- Hollow shaft of a robot wrist joint: joins motor, brake and reducer input. Datum: its reducer end, z = 0.
- Bearing 20 × 27 × 4 at z = 0 to 4, free to float axially.
- Reducer cam, bore Ø21, z = 4.5 to 11.
- Bearing 20 × 32 × 7, z = 16.3 to 23.3; locates the shaft both ways, with a snap ring 1.15 to 1.4 thick, picked at assembly.
- Lip seal for Ø20, z = 25 to 29.
- Rotor, bore Ø19.6, z = 33.7 to 46.7.
- Brake discs, z = 50.4 to 66: holes Ø18.9 with two flats 17.8 apart, pressed apart by 100 N, held by a 1.2 mm circlip.
- Encoder ring, bore Ø18.8, z = 67.9 to 70.
- A Ø15 tube passes through, turning slowly.
- 3,790 rpm; 0.9 Nm from the motor, about 1 Nm from the brake; cam thrust below 0.3 kN, both ways.
- 3,000 a year.

Everything behind the locating bearing has to slide on from the far end, so the diameters step down that way: 20.01 mm for bearing and seal, 19.54 for the rotor, 18.74 for brake and encoder ring. A short cone of about 15° leads bearing and seal up on to their journal.

A collar of Ø23 stands between cam and locating bearing. With the snap ring on the bearing's other side it takes the thrust both ways. The ring's groove runs 0.25 mm on under the bearing, so that the thickest ring still fits.

The brake discs are keyed by two milled flats, 17.66 mm apart, and the step at z = 50.4 takes the push of their spring. The bore is 16 mm, which clears the tube by 0.5 mm a side. That leaves 0.83 mm of wall under the flats; at 1 Nm the shear there is only about 3 MPa.

42CrMo4 is turned, milled and hardened, then ground on the seats.

The part in FreeCAD (millimetres):

```python
"""Small motor shaft. Drawn in the joint's frame: its reducer end, the brief's z = 0, lies at z = -41.5 here, and z runs the same way."""

import FreeCAD as App
import Part
from FreeCAD import Vector

SLIP = 0.02  # a side, off the shaft of a pilot
TIGHT = 0.01  # a side, on the shaft of a press fit
BOND = 0.03  # a side, in a bonded seat
FRONT_BEARING_WIDE = 4
REAR_BEARING_WIDE = 7
SEAL_WIDE = 4
SHAFT_RING_GROOVE = 0.5
RING_ROOM = 0.25
READER = (4, 8, 2)
LOW_SPACER = 12
ENCODER_GAP, ENCODER_RING_THICK = 0.5, 2.1
DISC_THICK = 1.2
LINING_THICK = 1
RATCHET_THICK = 2
WAVE_FITTED = 8
CATCH_CLEAR = 0.5
BUSH_LENGTH = 10
BUSH_FLANGE = 0.8


class Size:
    """One size of joint. Its frame: z along the joint toward the cap, 0 on the neck's axis, the neck along +x."""

    def __init__(self, out, spigot, web, pilot, gear_length, cam_wide, cover_thick, stack, coil, shaft_r, shaft_bore, clip):
        self.cam_wide = cam_wide
        self.shaft_r = shaft_r
        self.shaft_bore = shaft_bore
        self.clip = clip
        self.floor = -out + spigot + 0.5  # of the output plate's cup
        self.gear_z = self.floor + web  # the reducer's output face
        self.brim_z = self.gear_z + gear_length
        self.seat_z = self.brim_z + cover_thick  # the shoulder that the reducer is screwed to
        self.stack_z = self.seat_z + coil + 0.7  # the stator's iron begins
        self.deck_under = self.stack_z + stack + coil + 0.8
        self.deck_z = self.deck_under + BUSH_LENGTH  # the bosses on the deck are faced to this height
        self.catch_z = self.deck_z + BUSH_FLANGE  # the top of the catch pin, released
        self.ratchet_z = self.catch_z + CATCH_CLEAR
        self.clutch_z = self.ratchet_z - LINING_THICK - 2 * DISC_THICK - WAVE_FITTED
        self.clip_z = self.ratchet_z + RATCHET_THICK + LINING_THICK + DISC_THICK
        self.control_z = self.deck_z + LOW_SPACER
        self.motor_ring_z = self.control_z - READER[2] - ENCODER_GAP - ENCODER_RING_THICK
        self.front_bearing_z = self.gear_z + pilot - FRONT_BEARING_WIDE
        self.cam_z = self.gear_z + pilot + 0.5
        self.seal_z = self.seat_z - 1 - SEAL_WIDE
        self.shaft_ring_z = self.seal_z - 0.5 - self.clip
        self.rear_bearing_z = self.shaft_ring_z - REAR_BEARING_WIDE


SMALL = Size(
    out=56,
    spigot=10.5, web=4, pilot=3.5,
    gear_length=26.5, cam_wide=6.5,  # size 17
    cover_thick=3,
    stack=11, coil=4,
    shaft_r=10, shaft_bore=8, clip=1.2,
)


def section(*corners):
    """Half a section through corners (r, z), to be revolved about z. A third number chamfers that corner."""
    points = []
    for i, (r, z, *edge) in enumerate(corners):
        corner = Vector(r, 0, z)
        if edge:
            for neighbour in (corners[i - 1], corners[(i + 1) % len(corners)]):
                way = Vector(neighbour[0], 0, neighbour[1]) - corner
                way.normalize()
                points.append(corner + way * edge[0])
        else:
            points.append(corner)
    return Part.Face(Part.makePolygon(points + points[:1]))


def ring_section(inner, outer, low, high):
    return section((inner, low), (outer, low), (outer, high), (inner, high))


def revolve(face):
    return face.revolve(Vector(0, 0, 0), Vector(0, 0, 1), 360)


def shaft_sizes(j):
    """Radii of the rotor's seat, the seat of brake and encoder ring, the brake discs' flats and the clip's groove."""
    return j.shaft_r - 0.2, j.shaft_r - 0.6, j.shaft_r - 1.15, j.shaft_r - 1.1


def shaft_profile(j):
    """A cone of 15 degrees leads bearing and lip seal on to the rear journal."""
    rotor, brake, *_ = shaft_sizes(j)
    journal, cam, collar, top = j.shaft_r + 0.004, j.shaft_r + 0.5 + 2 * TIGHT, j.shaft_r + 1.5, j.motor_ring_z + ENCODER_RING_THICK
    low, step = j.front_bearing_z, j.front_bearing_z + FRONT_BEARING_WIDE
    return [(j.shaft_bore, low), (journal, low, 0.3), (journal, step), (cam, step, 0.2), (cam, j.cam_z + j.cam_wide), (collar, j.cam_z + j.cam_wide), (collar, j.rear_bearing_z),
            (journal, j.rear_bearing_z), (journal, j.stack_z - 1.9), (rotor - BOND, j.stack_z - 1), (rotor - BOND, j.clutch_z), (brake - BOND, j.clutch_z),
            (brake - BOND, top, 0.2), (j.shaft_bore, top)]


def clip_groove(j):
    return shaft_sizes(j)[3], j.clip_z - 0.1, j.clip_z + j.clip


def shaft_ring_groove(j):
    return j.shaft_r - SHAFT_RING_GROOVE, j.shaft_ring_z - RING_ROOM, j.shaft_ring_z + j.clip


j = SMALL

part = revolve(section(*shaft_profile(j)))
for floor, low, high in (shaft_ring_groove(j), clip_groove(j)):
    part = part.cut(revolve(ring_section(floor, j.shaft_r + 1, low, high)))
flat = shaft_sizes(j)[2] - SLIP
for y in (flat, -flat - 5):
    part = part.cut(Part.makeBox(20, 5, j.control_z - j.clutch_z, Vector(-10, y, j.clutch_z)))

result = part.removeSplitter()
Part.show(result)
```
